Please design one layer of the lifting hub. Two equal layers, face to face, make a hub 13 mm thick that pulls three links upward. All sizes are from the rod's axis and the hub's mid-plane.

The rod is M5. A 2 mm spring pin, 16 mm long, crosses it in the mid-plane along the 90° direction and must be fitted with one layer already on the rod. Thin M5 nuts, 8 mm across flats, clamp the hub from both sides.

The links sit at 90°, 210° and 330°. Each turns on a 3 mm pin, 20 mm long, lying tangentially in the mid-plane at 17.5 mm radius. A link is 10 mm thick with an eye 11 mm across, and leans outward below by 20 to 25°. The pins must stay put without any fastener at the rim, and turn freely. The rod pulls with 50 N at worst. The frame's legs begin at 43 mm radius. We need 40 layers a year.

I trap the pins between the layers. Each layer is a 48 mm PLA disc, 6 mm thick, printed on its outer face so that the grooves open upward and come out clean.

A central pad, 18 mm across and 0.5 mm high, takes the nuts' clamping. The rims stay 1 mm apart, and each 3 mm pin lies loose in a 3.1 mm groove. The grooves end inside the rim, so a pin can't walk out.

The notches are 12 mm wide and start at 11 mm radius, which leaves 1 mm round the link's eye on each side and behind. That leaves 4 mm of pin resting at each end. With the links leaning by 25° it carries 50 / 3 / cos 25° / (2 × 4 × 3) = 0.77 MPa, low for PLA.

The cross pin's groove runs out into one notch, so the pin can be pushed into the rod from there. Everything is symmetrical about that direction, so the same part turned over makes the other layer.

This groove is 2.5 mm wide. A 2 mm spring pin is 2.3 to 2.4 mm across when free, and its ends beyond the rod spring back toward that. In a 2.1 mm groove they would be up to 0.3 mm too thick, and the layers would bind on them before the pads meet.

The model, in CadQuery:

```python
"""Hub layer. One of the two equal layers; they meet on z = 0, where the link pins lie."""

import cadquery as cq

LEAD_IN = 0.4  # chamfer of mouths and ends that go together
LEG_ANGLES = (90, 210, 330)
HUB_D = 48
HUB_T = 6
HUB_SLIT = 1
HUB_PAD = 18  # the layers meet on this pad
NOTCH_W = 12
NOTCH_R = 11
LINK_PIN_R = 17.5
LINK_PIN_D, LINK_PIN_L = 3, 20  # trapped between the hub's layers
GROOVE_PLAY = 0.1
ROD_HOLE = 5.5
CROSS_PIN_FREE = 2.4  # the 2 mm spring pin at its widest: its ends spring back beyond the rod
HUB_PIN_L = 16
HUB_HALF = HUB_T + HUB_SLIT / 2

hub = (
    cq.Workplane("XY", origin=(0, 0, -HUB_HALF))
    .circle(HUB_D / 2)
    .extrude(HUB_T)
    .polarArray(NOTCH_R + HUB_D / 4, LEG_ANGLES[0], 360, len(LEG_ANGLES))
    .rect(HUB_D / 2, NOTCH_W)
    .cutBlind(HUB_T)
    .union(cq.Workplane("XY").circle(HUB_PAD / 2).extrude(-HUB_SLIT / 2))
)

# pin grooves
link_groove = (
    cq.Workplane("XZ")
    .center(LINK_PIN_R, 0)
    .circle((LINK_PIN_D + GROOVE_PLAY) / 2)
    .extrude(LINK_PIN_L / 2 + 2 * GROOVE_PLAY, both=True)
)
for a in LEG_ANGLES:
    hub = hub.cut(link_groove.rotate((0, 0, 0), (0, 0, 1), a))

# groove for the rod's cross pin, open to one notch
hub = hub.cut(
    cq.Workplane("XZ", origin=(0, NOTCH_R, 0))
    .circle((CROSS_PIN_FREE + GROOVE_PLAY) / 2)
    .extrude(NOTCH_R + HUB_PIN_L / 2 + 2 * GROOVE_PLAY)
)

hub = (
    hub.faces(">Z")
    .workplane(origin=(0, 0, 0))
    .cskHole(ROD_HOLE, ROD_HOLE + 2 * LEAD_IN, 90)
)

result = hub
```
